- Drives the large central gear of a robot's lift; 300 a year.
- The gear: module 3, 200 teeth, 20° pressure angle, 9 mm wide, its axis 330 mm from the pinion's.
- Datum: the lower end of the gearbox's upright output shaft. The central gear lies from 0 to 9 mm above it.
- The shaft is 20 mm in diameter, with a 6 × 6 key from 2 to 17 mm and a shoulder at 19 mm.
- Gearbox and pinion go in together from above, through a 70 mm hole.
- The floor is 4 mm below the datum.
- Load: 12 N m either way at 375 rpm, greased. It must not creep along the shaft.

The centre distance gives the tooth count: 2 × 330/3 − 200 = 20. The tips are then 66 mm across and pass the 70 mm hole.

The load is light. 12 N m at a 30 mm radius is 400 N on a tooth, or about 45 MPa in bending, so unhardened C45 is enough. The teeth are 10 mm wide and cover the central gear's 9 mm. They are cut 0.15 mm thin for backlash.

A 38 mm hub continues up to the shaft's shoulder, 19 mm in all. It is smaller than the 52.5 mm root circle, so the hob runs out freely above the teeth. The hub also gives room for an M5 set screw opposite the keyway, clear of the teeth, which stops the pinion from creeping.

The blank is turned, broached and tapped before hobbing.

The model, in CadQuery:

```python
"""Pinion."""

import math
import cadquery as cq

OUTPUT_D = 20
MODULE = 3
PINION_TEETH = 20
BACKLASH = 0.15
GEAR_W = 10


def keyway(bore, width, depth, z0, z1):
    """DIN 6885 keyway in a hub, towards +x."""
    return cq.Workplane("XY", origin=(0, 0, z0)).box(
        bore / 2 + depth, width, z1 - z0, centered=(False, True, False)
    )


def teeth(count):
    """Outline of an involute spur gear of 20 degrees, with a tooth on +x."""
    pitch = MODULE * count / 2
    base, tip, root = pitch * math.cos(math.radians(20)), pitch + MODULE, pitch - 1.25 * MODULE
    involute = lambda r: math.sqrt(r * r - base * base) / base - math.acos(base / r)
    half = lambda r: (math.pi * MODULE / 2 - BACKLASH) / (2 * pitch) + involute(pitch) - involute(max(r, base))
    at = lambda r, a: (r * math.cos(a), r * math.sin(a))
    foot = max(root, base)
    middle = (foot + tip) / 2
    outline = cq.Workplane("XY").moveTo(*at(root, -half(root)))
    for k in range(count):
        a, b = 2 * math.pi * k / count, 2 * math.pi * (k + 1) / count
        if root < base:
            outline = outline.lineTo(*at(base, a - half(base)))
        outline = (
            outline
            .threePointArc(at(middle, a - half(middle)), at(tip, a - half(tip)))
            .threePointArc(at(tip, a), at(tip, a + half(tip)))
            .threePointArc(at(middle, a + half(middle)), at(foot, a + half(foot)))
        )
        if root < base:
            outline = outline.lineTo(*at(root, a + half(base)))
        outline = outline.threePointArc(at(root, (a + b) / 2), at(root, b - half(root)))
    return outline.close()


PINION_H, PINION_HUB, PINION_SCREW_Z = 19, 38, 14.5


def make_pinion():
    hub = cq.Workplane("XY").circle(PINION_HUB / 2).extrude(PINION_H)
    bore = cq.Workplane("XY").circle(OUTPUT_D / 2).extrude(PINION_H)
    screw = (
        cq.Workplane("YZ", origin=(-PINION_HUB / 2, 0, PINION_SCREW_Z))
        .circle(5 / 2)
        .extrude(PINION_HUB / 2)
    )
    return (
        teeth(PINION_TEETH)
        .extrude(GEAR_W)
        .union(hub)
        .cut(bore)
        .cut(keyway(OUTPUT_D, 6, 2.8, 0, PINION_H))
        .cut(screw)
    )


result = make_pinion()
```
